The drone carries its forward sensors under the nose, and a similar set, without the lamp, under the tail. One part should serve both ends: 600 a year.

Datum: midway between two M5 bolts, 94 mm apart, on the frame's flat underside; x to the left, z up. The sensors' backs lie in an upright plane 17 mm ahead of the bolts. They are screwed on from behind with M3:

- radar, 86 × 60 mm, centred at x = 33, z = -58, screws 62 × 40 mm apart
- camera, 22 mm square, at x = -28, z = -22, two screws on a diagonal, each 7.5 mm off both ways
- lamp, 64 × 22 mm, at x = -50, z = -80, screws 44 mm apart

Each has a lead from the middle of its back, through a bush that needs a 12 mm hole. Together they weigh 165 g. The battery's bumpers slide past 30 mm behind the bolts. Wet and dusty.

All the sensors share one plane and the bolts another, so this is a plain angle: one sheet, one bend. I use 5052, which bends without cracking and resists corrosion, 2 mm thick.

The flange lies under the frame and reaches 10 mm behind the bolts, which leaves 20 mm to the battery's bumpers. The face hangs 93 mm down and is 162 mm wide, just enough to back the radar on one side and the lamp on the other with about 2 mm to spare. The inner bend radius is 2 mm, one sheet thickness.

Every screw hole and 12 mm lead hole is cut in the flat by laser, so the sensors' hole patterns don't depend on the bend. At the tail the lamp's holes stay empty, which is cheaper than a second part.

The lower corners are rounded by 4 mm. Tumbling breaks the edges that hands and leads touch, and the part is anodised all over.

The model, in build123d:

```python
"""Sensor bracket. Hangs under the crossbeam, drawn at the nose; the tail has the same.
The origin is on the floor under the drone: the brief's datum lies at (0, -320, 499), and -y points ahead."""

import math
from build123d import *

ARM_Z = 528  # tube axes and beam centres above the floor
BEAM_H = 50
CROSS_Y = 320
DECK_BOLT_X = 47
PLATE = 4
BEAM_BOTTOM = ARM_Z - BEAM_H / 2
FRAME_BOTTOM = BEAM_BOTTOM - PLATE
SHEET = 2
BRACKET_X, BRACKET_Y, BRACKET_BOTTOM = (-84, 78), -335, 406
RADAR_AT = (33, 441)
RADAR_HOLES = (62, 40)
CAMERA_AT = (-28, 477)
WORK_LAMP_AT = (-50, 419)
X, Y, Z = Vector(1, 0, 0), Vector(0, 1, 0), Vector(0, 0, 1)
CLEAR = {3: 3.4, 4: 4.5, 5: 5.5, 6: 6.6, 8: 8.4}
UP = (Align.CENTER, Align.CENTER, Align.MIN)
CUT = Mode.SUBTRACT


def sin(degrees):
    return math.sin(math.radians(degrees))


def tan(degrees):
    return math.tan(math.radians(degrees))


def corners(width, depth):
    return [(x * width / 2, y * depth / 2) for x in (-1, 1) for y in (-1, 1)]


def facing(point, axis=Z):
    """The place at point whose z runs along axis."""
    return Plane(origin=point, z_dir=axis).location


def rounded(points):
    """A face from corners (x, y) or (x, y, radius)."""
    spots, runs = [Vector(p[0], p[1]) for p in points], []
    for k, corner in enumerate(spots):
        back, on = (spots[k - 1] - corner).normalized(), (spots[(k + 1) % len(spots)] - corner).normalized()
        radius, half = points[k][2] if len(points[k]) > 2 else 0, back.get_angle(on) / 2
        reach, rise = radius / tan(half), radius / sin(half) - radius
        runs.append((corner + back * reach, corner + (back + on).normalized() * rise, corner + on * reach) if radius else (corner,))
    edges = []
    for run, following in zip(runs, runs[1:] + runs[:1]):
        if len(run) == 3:
            edges.append(Edge.make_three_point_arc(*run))
        edges.append(Edge.make_line(run[-1], following[0]))
    return Face(Wire(edges))


def span(size, centre=0):
    return (centre - size / 2, centre + size / 2)


def post(point, axis, d, length, mode=Mode.ADD, taper=0):
    """A round boss that stands on point, narrowing by taper degrees a side."""
    with Locations(facing(point, axis)):
        if taper:
            return Cone(d / 2, d / 2 - length * tan(taper), length, align=UP, mode=mode)
        return Cylinder(d / 2, length, align=UP, mode=mode)


def bore(point, axis, d, depth):
    """A hole that enters at point and runs along axis."""
    post(point, axis, d, depth, CUT)


RADAR_SPOTS = [(RADAR_AT[0] + x, RADAR_AT[1] + z) for x, z in corners(*RADAR_HOLES)]
CAMERA_SPOTS = [(CAMERA_AT[0] + k, CAMERA_AT[1] - k) for k in span(15)]
WORK_LAMP_SPOTS = [(WORK_LAMP_AT[0] + x, WORK_LAMP_AT[1]) for x in (-22, 22)]
SENSOR_FACE = BRACKET_Y - SHEET
SENSOR_PORT_D = 12
SENSOR_PORTS = [RADAR_AT, WORK_LAMP_AT, CAMERA_AT]

left, right = BRACKET_X
outside, top, tail = SENSOR_FACE, FRAME_BOTTOM, 10 - CROSS_Y
with BuildPart() as part:
    with BuildSketch(Plane.YZ.offset(left)):
        add(rounded([(tail, top), (outside, top, 2 * SHEET), (outside, BRACKET_BOTTOM), (BRACKET_Y, BRACKET_BOTTOM), (BRACKET_Y, top - SHEET, SHEET), (tail, top - SHEET)]))
    extrude(amount=right - left, dir=X)
    fillet(part.edges().filter_by(Axis.Y).group_by(Axis.Z)[0], 4)
    for x in (-DECK_BOLT_X, DECK_BOLT_X):
        bore((x, -CROSS_Y, top), -Z, CLEAR[5], SHEET)
    for spots, d in ((RADAR_SPOTS + CAMERA_SPOTS + WORK_LAMP_SPOTS, CLEAR[3]), (SENSOR_PORTS, SENSOR_PORT_D)):
        for x, z in spots:
            bore((x, outside, z), Y, d, SHEET)

result = part.part
```
